Design the body of a pipette's lower unit, which carries the tip and houses piston and seal. Heights are from its lower end; sizes are diameters.

- Tip: cone 4.75 mm at the end, widening 0.07 per mm for 10 mm; pushed on with up to 50 N.
- Handle: outside thread M14 x 1, heights 109 to 117.
- Piston: 4 mm; its end moves between 57.5 and 77.
- Seal: O-ring 3.8 x 1.2 on a flat seat at 78.5, with a 7.8 mm ring and a spring above.
- Sleeve: M10 x 0.75, foot at 95, clamping a 9 mm flange, 1 mm thick, on a step at 94. Its 9.9 mm barrel runs on upwards.
- Ejector tube outside: bore 5.9 at 7.5, 6.5 at 41, 8.5 at 75.3, where its flat floor stops against the shaft. It slides 6 mm down, guided by a 14.7 mm bore between 99 and 106.5.
- Ejector spring: 15.4 inside, 17.2 outside, seated at 83.
- Eight ribs in the ejector, 1.3 mm thick, reaching in to 17.8, must turn the shaft with 0.4 N m.
- Steam at 121 °C; 20,000 a year.

Polypropylene stands the steam and the sample's vapour, and moulds well in the thin walls needed here.

At the cone's end a 2.6 mm bore leaves a wall of 1.1 mm: 50 N on 12.4 mm² is 4 MPa. The air passage narrows to 2.1 mm at height 25, where two core pins meet. Keeping it narrow keeps down the air that stretches under the liquid's weight. Higher up the bore opens to 4.2 mm and more to clear the piston, then steps out to the flat seal seat and again to the sleeve's thread.

Outside, an 11 mm shoulder at 75.3 stops the ejector's floor. A flange of 19 mm, 2 mm thick, seats the spring on top. Eight notches in its edge, 1.8 mm wide, let the ribs slide and still turn the shaft.

The mould parts on this flange, so no seam crosses the sealing cone. Above it two slides form the neck and the outside thread, which can't be drawn off lengthwise. The same notches hold the piece while the core of the inner thread unscrews.

The model, in OpenSCAD:

```openscad
// Shaft. Heights here are above the point of the fitted tip; the shaft's lower end is at 45.

$fn = 96;

TIP_TOP = 52;
CONE_END = TIP_TOP - 7;  // tip cone 200 seats 7 deep
CUP_FLOOR = 120.3;
SEAL_SEAT = 123.5;
FLANGE_TOP = 128;
SLEEVE_FOOT = 140;
SHAFT_TOP = 162;
SHAFT_WAIST = 70;  // the shaft's two core pins meet here
PISTON_END = 105;
OVERRUN = 2.5;
THRUST_D = 7.8;
GUIDE_FLANGE = 1;
GUIDE_STEP = SLEEVE_FOOT - GUIDE_FLANGE;
SHAFT_THREAD = [14, 1, 8];
SLEEVE_THREAD = [10, 0.75, 6];
CONE_D = 4.75;
TAPER = 0.07;
CUP_RIBS = 8;

cone = CONE_D / 2;
male = SHAFT_THREAD[0] / 2;
female = SLEEVE_THREAD[0] / 2;
under = FLANGE_TOP - 2;
run_out = SHAFT_TOP - SHAFT_THREAD[2];
mouth = SLEEVE_FOOT + SLEEVE_THREAD[2];

end_r = 0.2;  // rounding of the cone's end
lean = atan(5 * TAPER / 10);  // the cone's side, off the axis
eps = 0.01;

// Rounded corner between the cone's end face and its leaning side.
function cone_corner(steps = 12) =
    let (x = cone + end_r * tan(lean) - end_r / cos(lean), y = CONE_END + end_r)
    [for (i = [0 : steps])
        let (a = -90 + (90 - lean) * i / steps)
        [x + end_r * cos(a), y + end_r * sin(a)]];

module profile() {
    polygon(concat(
        [[1.3, CONE_END]],
        cone_corner(),
        [
            [cone + 5 * TAPER, CONE_END + 10],
            [3, 84],
            [3.45, 101],
            [3.85, CUP_FLOOR],
            [5.5, CUP_FLOOR],
            [5.6, under],
            [9.5, under],
            [9.5, FLANGE_TOP],
            [7.3, FLANGE_TOP],
            [male + 0.03, run_out - 0.5],
            [male, run_out - 0.5],
            [male, SHAFT_TOP],
            [5.35, SHAFT_TOP],
            [5.15, mouth],
            [female, mouth],
            [female, GUIDE_STEP],
            [THRUST_D / 2 + 0.25, GUIDE_STEP],
            [THRUST_D / 2 + 0.1, SEAL_SEAT],
            [2.3, SEAL_SEAT],
            [2.1, PISTON_END - OVERRUN - 0.5],
            [1.65, 99],
            [1.05, SHAFT_WAIST]
        ]
    ));
}

module shaft() {
    difference() {
        rotate_extrude() profile();

        // notches for the cup's ribs
        for (i = [0 : CUP_RIBS - 1])
            rotate([0, 0, (i + 0.5) * 360 / CUP_RIBS])
                translate([9.7 - 1, -0.9, under - eps])
                    cube([2, 1.8, 2 + 2 * eps]);
    }
}

shaft();
```
